We need 100,000 shafts a year for a geared model airplane propeller that turns at 7,500 rpm.

Take z forward from the front bearing's outer face. Two ball bearings with 1.5 mm bores sit at z -1.2 to 0 and z -19 to -17.8. They are already in their housing, and the shaft goes in from the front. A gear's hub fills z 1 to 5 and a propeller adapter z 5 to 10. Both are plastic, will be bored to suit you, and are pushed on from the front: gear first, to a firm stop. A standard 0.3 mm retaining clip behind the rear bearing holds the shaft in.

The propeller pulls forward with 0.4 N and takes up to 7.5 mN m. A blade strike bends the front end with 46 N mm before the propeller comes off. Allow about 0.15 mm of end play each way. It gets damp.

At this volume, turning a stepped pin from bar wastes time and metal. The shaft is headed from stainless 420 wire, the clip's groove is turned and the seats' knurls are rolled, then it is hardened and ground on the journal. The inner rings slide on and may creep, so the surface must be hard and true: 1.49 mm in 1.5 mm bores.

It is 30 mm long, from z -20.2 to 9.8. A collar of 2.6 mm stands 0.15 mm ahead of the front bearing, and its front face at z 1 stops the gear. The seats step down forward, 1.6 mm for the gear and 1.4 mm for the adapter, so the gear passes the adapter's seat without scraping it. Both are knurled to carry the torque.

A groove of 1.2 mm takes the clip, 0.15 mm behind the rear bearing. The clip carries the thrust. The thinnest bent section is the root of the adapter's knurl: 1.3 mm, with teeth 0.05 mm deep. A blade strike gives 32 x 46 / (π x 1.3³) = 213 MPa there, far below what hardened 420 bears.

The model, in build123d:

```python
"""Propeller shaft. Hardened, with a ground journal. Collar and clip set the end play; the spur gear passes over the adapter's thinner knurl onto its own. The knurls are drawn plain, at their outside diameters."""

from build123d import *

FRAME_LONG = 19
SHAFT, SHAFT_LONG, SHAFT_TAIL, END_PLAY = 1.49, 30, 1.2, 0.15  # END_PLAY at collar and clip each
COLLAR, SPUR_SEAT, ADAPTER_SEAT = 2.6, 1.6, 1.4  # the shaft's steps
CLIP_GROOVE = 1.2
CLIP_THICK = 0.3
SPUR_AT = 1
SPUR_END = 5
SHAFT_END = -FRAME_LONG - SHAFT_TAIL
CLIP_AT = -FRAME_LONG - END_PLAY - CLIP_THICK


def outline(points):
    return Wire.make_polygon([Vector(p) for p in points])


def turned(profile):
    """A solid about z from points (radius, z)."""
    return Solid.revolve(Face(outline([(r, 0, z) for r, z in profile])), 360, Axis.Z)


def shaft_profile(journal=SHAFT):
    end, radius, neck, groove_end = SHAFT_END + SHAFT_LONG, journal / 2, CLIP_GROOVE / 2, CLIP_AT + CLIP_THICK + 0.05
    collar, spur, nose = COLLAR / 2, SPUR_SEAT / 2, ADAPTER_SEAT / 2
    return [(0, SHAFT_END), (neck, SHAFT_END), (radius, SHAFT_END + 0.2), (radius, CLIP_AT), (neck, CLIP_AT), (neck, groove_end), (radius, groove_end),
            (radius, END_PLAY), (collar - 0.25, END_PLAY), (collar, END_PLAY + 0.3), (collar, SPUR_AT), (spur, SPUR_AT),
            (spur, SPUR_END - 0.5), (nose, SPUR_END - 0.2), (nose, end - 0.3), (nose - 0.15, end), (0, end)]


with BuildPart() as shaft:
    add(turned(shaft_profile()))

result = shaft.part
```
